Job: back up the formed safety bumper round one end of a driverless carrier, both corners included, and join it to the floor plate.

From the vehicle's centre, the bumper's back runs 1,475 mm out at the end and 725 mm out at each side. Its corners are cut at 45° by 33 mm, with 15 mm rounding where the straights meet. The bumper is 30 mm high, and your piece must stay hidden behind it.

Its rails are held by M5 × 10 countersunk screws at mid-height, through 3.5 mm of rail: five across the end, 300 mm apart about the middle, and two on each side, 1,075 and 1,375 mm from the vehicle's centre. Straight side pieces take over at 995 mm. The 10 mm floor plate will be cut to your inner face and notched behind screws. Expect knocks and dust. 120 a year.

The bumper needs an unbroken back round two corners, so I make the whole end from one strip: 30 × 5 mm flat bar in S235, bent across its thin direction.

Each corner takes two 45° bends. An outside radius of 15 mm leaves 10 mm inside, twice the thickness, which mild steel takes cold. A joint at the corner would need grinding flush before the bumper could lie on it.

Both legs run back to 995 mm, where they meet the side pieces. Nine M5 threads go through the bar, five across the end and two in each leg. In 5 mm each has six turns. The holes are tapped in a jig after bending, so that small errors in the bends don't shift them against the rails.

The bar's 30 mm height matches the bumper, so nothing hangs below it to catch on the floor.

CAD program (FreeCAD, mm):

```python
"""Kerb end. Flat bar round the end of the floor, tapped for the bumper's three rails."""

import math
import FreeCAD as App
import Part
from FreeCAD import Vector

HALF_W = 740
HALF_L = 1490
SKIRT_CUT = 42
SKIRT_R = 30
SKIRT_SEAM = 995
BUMPER_H = 30
BUMPER_W = 25
BUMPER_PROUD = 10
END_RAIL_L = 1300
LEG_RAIL_L = 400
LEG_RAIL_Y = 1225
RAIL_PITCH = 300
KERB_T = 5
KERB_H = BUMPER_H
KERB_INSET = BUMPER_W - BUMPER_PROUD
KERB_X = HALF_W - KERB_INSET
KERB_Y = HALF_L - KERB_INSET


def shifted(spots, x, y):
    return [(u + x, v + y) for u, v in spots]


def rail_screws(length):
    spans = length // RAIL_PITCH
    return [((k - spans / 2) * RAIL_PITCH, 0) for k in range(spans + 1)]


def octagon(x, y, cut, radius):
    """A plan of the vehicle: half sizes x and y, corners cut and rounded."""
    points = [
        Vector(x, -y + cut, 0), Vector(x, y - cut, 0),
        Vector(x - cut, y, 0), Vector(-x + cut, y, 0),
        Vector(-x, y - cut, 0), Vector(-x, -y + cut, 0),
        Vector(-x + cut, -y, 0), Vector(x - cut, -y, 0),
    ]
    setback = radius * math.tan(math.pi / 8)
    rise = radius / math.cos(math.pi / 8) - radius
    arcs = []
    for k, p in enumerate(points):
        before = (points[k - 1] - p).normalize()
        after = (points[(k + 1) % len(points)] - p).normalize()
        inward = (before + after).normalize()
        arcs.append((p + before * setback, p + inward * rise, p + after * setback))
    edges = []
    for k, (start, middle, end) in enumerate(arcs):
        edges.append(Part.Arc(start, middle, end).toShape())
        edges.append(Part.LineSegment(end, arcs[(k + 1) % len(arcs)][0]).toShape())
    return Part.Face(Part.Wire(edges))


def cut_inside(cut, inset):
    """What is left of a cut corner that far further in."""
    return cut - inset * (2 - math.sqrt(2))


def skirt_plan(inset):
    return octagon(HALF_W - inset, HALF_L - inset, cut_inside(SKIRT_CUT, inset), SKIRT_R - inset)


def keep_end(shape, y):
    """Keeps of a shape what lies beyond y toward the front."""
    return shape.common(Part.makeBox(2 * HALF_L, HALF_L, KERB_H, Vector(-HALF_L, -y - HALF_L, 0)))


END_SCREWS = shifted(rail_screws(END_RAIL_L), 0, KERB_H / 2)
LEG_SCREWS = shifted(rail_screws(LEG_RAIL_L), -LEG_RAIL_Y, KERB_H / 2)

up = Vector(0, 0, KERB_H)
kerb = skirt_plan(KERB_INSET).extrude(up)
kerb = kerb.cut(skirt_plan(KERB_INSET + KERB_T).extrude(up))
kerb = keep_end(kerb, SKIRT_SEAM)

holes = [Part.makeCylinder(5 / 2, KERB_T, Vector(x, -KERB_Y, z), Vector(0, 1, 0)) for x, z in END_SCREWS]
holes += [Part.makeCylinder(5 / 2, 2 * KERB_X, Vector(KERB_X, y, z), Vector(-1, 0, 0)) for y, z in LEG_SCREWS]
kerb = kerb.cut(holes)

result = kerb
Part.show(result)
```
